- Two of these stand 200 mm apart on a robot column's head plate. Between them they carry the rope sheaves, the lift motor's plate and the end of a bellows. Datum: the column's axis, x to the rear, and the top of the head plate.
- Sheave axle: clamped between the two by an M12 screw at each end, at x = -150, 210 mm up.
- Motor plate: 180 mm long, lying 100 mm up, centred on x = 98. It slides 7.5 mm each way to tension a belt, with M8 screws at x = 48 and 148.
- Bellows cap: rests 330 mm up, with M6 screws at x = -212 and -190.
- A hood leaves 363 mm of height.
- Load on each: 3.1 kN down at the axle, and 1 kN of belt pull along x at the motor plate.
- 60 a year, under cover.

Three seats at three heights lie in one upright plane, so one flat profile can hold them all. It is plasma cut from 15 mm S235 and welded to the head plate.

The thickness comes from the edges. M8 and M6 threads go straight down into them, and M8 keeps 3.5 mm of steel on each side. Separate brackets fall away. At the axle, clamping carries the load; even if it slipped, the screw would press on the hole with only 3,100 / (12 x 15) = 17 MPa.

The front part rises to 330 mm for the bellows cap. It then slopes down to a ledge at 100 mm for the motor plate. A 30 mm radius eases the corner, and the ledge is flat from x = -1. The plate's front edge reaches x = 0.5 at the end of its slide, so it never climbs the radius.

The model, in CadQuery:

```python
"""Head cheek, drawn lying flat: x as in the brief, y up from the head plate, z through its thickness."""

import cadquery as cq

PITCH = {4: 0.7, 5: 0.8, 6: 1, 8: 1.25, 10: 1.5, 12: 1.75, 16: 2, 20: 2.5}
CLEAR = {4: 4.5, 5: 5.5, 6: 6.6, 8: 9, 10: 11, 12: 13.5, 16: 17.5, 20: 22}
PLATE_T = 20
MOTOR_3KW_SLOW = (180, 230, 114.3, 200, 12, 35, 79)
COLUMN_DEPTH = 450
COLUMN_TOP = 3640
BACK_X = COLUMN_DEPTH / 2
BELLOWS_TOP = 3990
HEAD_TOP = COLUMN_TOP + PLATE_T
CHEEK_Y = 100
CHEEK_T = 15
CHEEK_LEDGE = 100
MOTOR_PLATE_L = MOTOR_3KW_SLOW[0]
LIFT_MOTOR_X = 98
LEDGE_X = -20
SHEAVE_X = -150
SHEAVE_Z = 3870
BOTH = (-1, 1)


def corners(dx, dy, x=0, y=0):
    return [(x + i * dx, y + j * dy) for i in BOTH for j in BOTH]


MOTOR_PLATE_BOLTS = corners(50, CHEEK_Y + CHEEK_T / 2, LIFT_MOTOR_X)
CAP_BOLTS = [(x, j * (CHEEK_Y + CHEEK_T / 2)) for x in (-212, -190) for j in BOTH]


def tap(body, points, size, depth):
    """Blind threads down from +y, with the drill's run-out and point."""
    core, deep = size - PITCH[size], depth + 3 * PITCH[size]
    tool = (
        cq.Workplane("XY")
        .polyline([
            (0, -deep - 0.3 * core),
            (core / 2, -deep),
            (core / 2, -depth),
            (size / 2, -depth),
            (size / 2, 0),
            (0, 0),
        ])
        .close()
        .revolve(360, (0, 0), (0, 1))
    )
    for point in points:
        body = body.cut(tool.translate(point))
    return body


high, back = BELLOWS_TOP - HEAD_TOP, LIFT_MOTOR_X + MOTOR_PLATE_L / 2
cheek = (
    cq.Workplane("XY")
    .polyline([
        (-BACK_X, 0),
        (back, 0),
        (back, CHEEK_LEDGE),
        (LEDGE_X, CHEEK_LEDGE),
        (SHEAVE_X + 20, high),
        (-BACK_X, high),
    ])
    .close()
    .moveTo(SHEAVE_X, SHEAVE_Z - HEAD_TOP)
    .circle(CLEAR[12] / 2)
    .extrude(CHEEK_T)
)
cheek = cheek.edges(cq.selectors.NearestToPointSelector((LEDGE_X, CHEEK_LEDGE, CHEEK_T / 2))).fillet(30)
cheek = cheek.edges(cq.selectors.NearestToPointSelector((SHEAVE_X + 20, high, CHEEK_T / 2))).fillet(20)
cheek = tap(cheek, [(x, CHEEK_LEDGE, CHEEK_T / 2) for x, y in MOTOR_PLATE_BOLTS if y > 0], 8, 17)
cheek = tap(cheek, [(x, high, CHEEK_T / 2) for x, y in CAP_BOLTS if y > 0], 6, 14)

result = cheek
```
